The third reduction of a steering servo needs a wheel that takes 0.33 N·m at stall and turns at up to 149 rpm in grease. It is driven at 3.5:1 by a hardened steel pinion of 10 teeth, module 0.4, shift +0.4, on an axis 9 mm away, and is pressed onto another hardened pinion whose seat measures 6.02 mm over its tooth stubs. The output shaft's 7 mm collar stands 11 mm from the wheel's axis, and 2.5 mm of height is free between the wheel's underside and the cover. We build 50,000 servos a year.

The ratio gives 35 teeth, and a shift of -0.4 keeps the centres at 9 mm. The wheel is then 14.48 mm across and passes the output's collar by 11 - 7.24 - 3.5 = 0.26 mm. A 2.2 mm face leaves 0.3 mm under the cover.

The tooth face decides the material. At stall 0.33 / 0.007 = 47 N acts round the wheel, or 50 N along the line of action, and the contact stress is 0.418 √(50 × 206,000 / (2.2 × 0.53)) = 1,240 MPa. Brass would be crushed. The wheel is 42CrMo4, turned, hobbed and hardened to 46 HRC, then phosphated.

Hardening moves the bore, and at 6 mm it is large enough to grind, so it is finished afterwards. That leaves 0.02 mm of interference on the pinion's stubs. The end edges of the blank are broken by 0.1 mm. It stays a plain disc: there is no height for a hub.

The model, in CadQuery:

```python
"""Third wheel."""

from math import acos, cos, pi, radians, sin, tan
import cadquery as cq


class Teeth:
    def __init__(self, module, count, shift, backlash=0.015):
        self.module = module
        self.count = count
        self.shift = shift
        self.backlash = backlash  # comes off each tooth

    @property
    def pitch_d(self):
        return self.module * self.count

    @property
    def tip_d(self):
        return self.module * (self.count + 2 + 2 * self.shift)

    @property
    def root_d(self):
        return self.tip_d - 4.5 * self.module


WHEEL_3 = Teeth(0.4, 35, -0.4, 0.025)
PRESSURE_ANGLE = 20
FACE_3 = 2.2
BREAK = 0.1  # edges of the gear blanks
SEAT_3 = 6


def level(z):
    return cq.Workplane("XY", origin=(0, 0, z))


def tooth_outline(teeth, z):
    """Involute teeth with rounded roots; one tooth points along +x."""
    alpha = radians(PRESSURE_ANGLE)
    base, tip, root = teeth.pitch_d / 2 * cos(alpha), teeth.tip_d / 2, teeth.root_d / 2
    foot = max(base, root + 0.25 * teeth.module)
    thickness = teeth.module * (pi / 2 + 2 * teeth.shift * tan(alpha)) - teeth.backlash
    radii = [foot + (tip - foot) * k for k in (0, 0.15, 0.5, 1)]
    flank = [(r, thickness / teeth.pitch_d + tan(alpha) - alpha - tan(acos(base / r)) + acos(base / r)) for r in radii]
    step = 2 * pi / teeth.count

    def at(r, a):
        return r * cos(a), r * sin(a)

    outline = level(z).moveTo(*at(foot, -flank[0][1]))
    for k in range(teeth.count):
        rising = [at(r, k * step - half) for r, half in flank]
        falling = [at(r, k * step + half) for r, half in reversed(flank)]
        outline = (
            outline
            .spline(rising[1:], includeCurrent=True)
            .threePointArc(at(tip, k * step), falling[0])
            .spline(falling[1:], includeCurrent=True)
            .threePointArc(at(root, (k + 0.5) * step), at(foot, (k + 1) * step - flank[0][1]))
        )
    return outline.close()


def tooth_gaps(teeth, z0, z1):
    """The gaps between the teeth, from z0 to z1."""
    return (
        level(z0)
        .circle(teeth.tip_d / 2 + 0.2)
        .extrude(z1 - z0)
        .cut(tooth_outline(teeth, z0).extrude(z1 - z0))
    )


class Blank:
    """A gear blank: its bore, and its steps as (diameter, length) from z = 0 up."""

    def __init__(self, teeth, bore, steps):
        self.teeth = teeth
        self.bore = bore
        self.steps = steps

    @property
    def length(self):
        return sum(length for _, length in self.steps)


WHEEL_3_BLANK = Blank(WHEEL_3, SEAT_3, ((WHEEL_3.tip_d, FACE_3),))
blank = WHEEL_3_BLANK

gear = cq.Workplane("XY")
z = 0
for d, length in blank.steps:
    gear = gear.add(level(z).circle(d / 2).extrude(length))
    z += length

gear = (
    gear
    .combine()
    .cut(level(0).circle(blank.bore / 2).extrude(blank.length))
    .faces("<Z or >Z")
    .edges("%CIRCLE")
    .chamfer(BREAK)
    .cut(tooth_gaps(blank.teeth, 0, blank.length))
)

result = gear
```
